This is the lower horizontal carrier of a side door on a tractor. It ties the door skin to the hinge and sets both ends of the swing.

Take x outward from the tractor's centre and y forward from the rear axle. An upright 25 mm hinge bar stands at x 793, y 2,121. The frame bracket below ends 2 mm under your part. An M8 screw with a head 13 mm across and 8 mm high stands on that bracket at x 713, y 2,121, and must stop the door at 80° open. Closed, the door rests against a magnetic catch whose outer face is at x 875, y 1,345 to 1,395. Skin supports stand on the part at y 1,380 and 2,040, close to the skin. Two upright stays of 6 × 46 mm pass through at about x 868, y 1,495 and x 781, y 1,965.

Someone may push the open door's free edge, 855 mm from the hinge, with 200 N. It works outdoors, in mud. 300 a year, right and left together.

The stop screw's head stands 8 mm high and my part begins 2 mm up, so a 6 mm plate uses all of the head. A push of 200 N at 855 mm becomes 200 × 855 / 80 = 2.1 kN on the screw head. On 6 mm plate that is 2,100 / (6 × 13) = 27 MPa of bearing pressure, which S235 takes easily.

The stop is a curved slot in the rib itself, 14 mm wide on an 80 mm radius round the hinge. Its far end meets the head at 80°. At the other end it runs 2° past closed, so the catch takes the closing knock and not the screw. About 13 mm of plate remains outside the slot.

The outer edge follows the skin from the inside, 5 mm clear of it, and a flat at x 875 meets the catch. The hinge hole is 25.3 mm, and the stays' slots have 0.2 mm a side, so bar and stays locate themselves for welding. Laser cutting makes all this in one pass, and the same blank turned over serves the left door.

CAD program (OpenSCAD, mm):

```openscad
// Lower door rib. Its curved slot takes the head of the stop screw.

$fn = 192;

SKIN_ROWS = [  // y, half width
    [-900, 1168], [-450, 1168], [100, 1168], [520, 1168],
    [1000, 1095], [1500, 955], [2000, 865],
    [2600, 820], [3400, 770], [4250, 690]];
BELT = 1925;  // lower edge of the top shell
FLANK_BOTTOM = 740;
FLANK_TUCK = 120;
DOOR_START = 1290;
BELT_Z = BELT - 6;
PLATE_INSET = 11;
OUTRIGGER = 8;
OUTRIGGER_Z = 1400;
TAB_REACH = 32;
DOOR_OPEN = 80;
DOOR_HINGE = [793, 2121];
HINGE_TUBE = 25;
DOOR_STOP = 80;
STOP_SLOT = 14;
RIB = 6;
RIBS_Z = [OUTRIGGER_Z + OUTRIGGER + 2, BELT_Z - RIB - 2.7];
// a stay hangs behind the low side panels; its upright part, outward from its screw's head
SKIRT = 6;
SKIRT_DROP = 1075;
SKIRT_POST = [-10, 36];
SKIRT_GAP = 0.2;
DOOR_STAYS = [1460, 1930];
CATCH = [30, 50, 16];
CATCH_AT = [860, 1370];
eps = 0.1;

function unit(v) = v / norm(v);

function polar(radius, angle, centre = [0, 0]) = centre + radius * [cos(angle), sin(angle)];

function arc(centre, radius, start, sweep) =
    let (steps = max(2, ceil($fn * sweep / 360)))
    [for (i = [0:steps]) polar(radius, start + sweep * i / steps, centre)];

// The rounding of the convex corner b between a and c, counterclockwise.
function rounded(a, b, c, radius) =
    let (u = unit(a - b), v = unit(c - b),
         half = acos(u * v) / 2,
         centre = b + unit(u + v) * radius / sin(half),
         start = b + u * radius / tan(half) - centre)
    arc(centre, radius, atan2(start[1], start[0]), 180 - 2 * half);

// The half width of the shell at y, on a curve through SKIN_ROWS that never overshoots them.
function half_width(y) =
    let (rows = SKIN_ROWS,
         last = len(rows) - 1,
         rates = [for (i = [0:last - 1]) (rows[i + 1][1] - rows[i][1]) / (rows[i + 1][0] - rows[i][0])],
         slopes = [for (i = [0:last])
             i == 0 ? rates[0] :
             i == last ? rates[last - 1] :
             rates[i - 1] * rates[i] > 0 ? 2 * rates[i - 1] * rates[i] / (rates[i - 1] + rates[i]) : 0],
         k = max([for (i = [0:last - 1]) if (i == 0 || rows[i][0] <= y) i]),
         step = rows[k + 1][0] - rows[k][0],
         t = (y - rows[k][0]) / step)
    (1 + 2 * t) * (1 - t) * (1 - t) * rows[k][1]
        + t * (1 - t) * (1 - t) * step * slopes[k]
        + t * t * (3 - 2 * t) * rows[k + 1][1]
        + t * t * (t - 1) * step * slopes[k + 1];

function flank_point(y, z) =
    [half_width(y) - FLANK_TUCK * pow((BELT - z) / (BELT - FLANK_BOTTOM), 2), y, z];

function flank_normal(y, z) =
    unit(cross(flank_point(y + 1, z) - flank_point(y - 1, z),
               flank_point(y, z + 0.001) - flank_point(y, z - 0.001)));

// The point of the section at y that lies depth under the flank.
function under(y, z, depth) =
    let (n = flank_normal(y, z))
    flank_point(y, z) - [n[0], 0, n[2]] * depth / (1 - n[1] * n[1]);

// A plate's edge that follows the inside of the skin.
function skin_edge(start, end, z) =
    let (count = max(round((end - start) / 120), 1))
    [for (k = [0:count])
        let (p = under(start + (end - start) * k / count, z, PLATE_INSET))
        [p[0], p[1]]];

module outline() {
    x = DOOR_HINGE[0];
    y = DOOR_HINGE[1];
    edge = skin_edge(DOOR_START + 55, y + 48, RIBS_Z[0]);
    out = DOOR_STOP + 20;
    catch_x = CATCH_AT[0] + CATCH[0] / 2;

    top = edge[len(edge) - 1];
    hinge_outer = [x + 8, y + out];
    hinge_inner = [x - out, y + out];
    stop_inner = [x - out, y - out];
    catch_inner = [x + 15, CATCH_AT[1] + 80];
    catch_outer = [catch_x, CATCH_AT[1] + 40];

    polygon(concat(
        edge,
        rounded(top, hinge_outer, hinge_inner, 10),
        rounded(hinge_outer, hinge_inner, stop_inner, 85),
        rounded(hinge_inner, stop_inner, catch_inner, 100),
        rounded(stop_inner, catch_inner, catch_outer, 30),
        [catch_outer, [catch_x, edge[0][1]]]));
}

// The slot that a stay passes through, square to the skin and just ahead of its tab.
module stay_slot(y) {
    z = RIBS_Z[1] - SKIRT_DROP;
    p = flank_point(y, z);
    n = flank_normal(y, z);
    translate([p[0], p[1]])
        rotate(atan2(n[1], n[0]))
            translate([SKIRT_POST[0] - SKIRT_GAP, TAB_REACH - SKIRT_GAP])
                square([SKIRT_POST[1] - SKIRT_POST[0] + 2 * SKIRT_GAP, SKIRT + 2 * SKIRT_GAP]);
}

module stop_slot() {
    start = 180 - (DOOR_OPEN - 0.3);
    end = 182;
    r = STOP_SLOT / 2;
    steps = 64;
    polygon(concat(
        arc(polar(DOOR_STOP, start), r, start + 180, 180),
        [for (i = [1:steps - 1]) polar(DOOR_STOP + r, start + (end - start) * i / steps)],
        arc(polar(DOOR_STOP, end), r, end, 180),
        [for (i = [1:steps - 1]) polar(DOOR_STOP - r, end - (end - start) * i / steps)]));
}

difference() {
    linear_extrude(RIB)
        outline();

    translate([0, 0, -eps])
        linear_extrude(RIB + 2 * eps) {
            translate(DOOR_HINGE) {
                circle(d = HINGE_TUBE + 0.3);
                stop_slot();
            }
            for (y = DOOR_STAYS)
                stay_slot(y);
        }
}
```
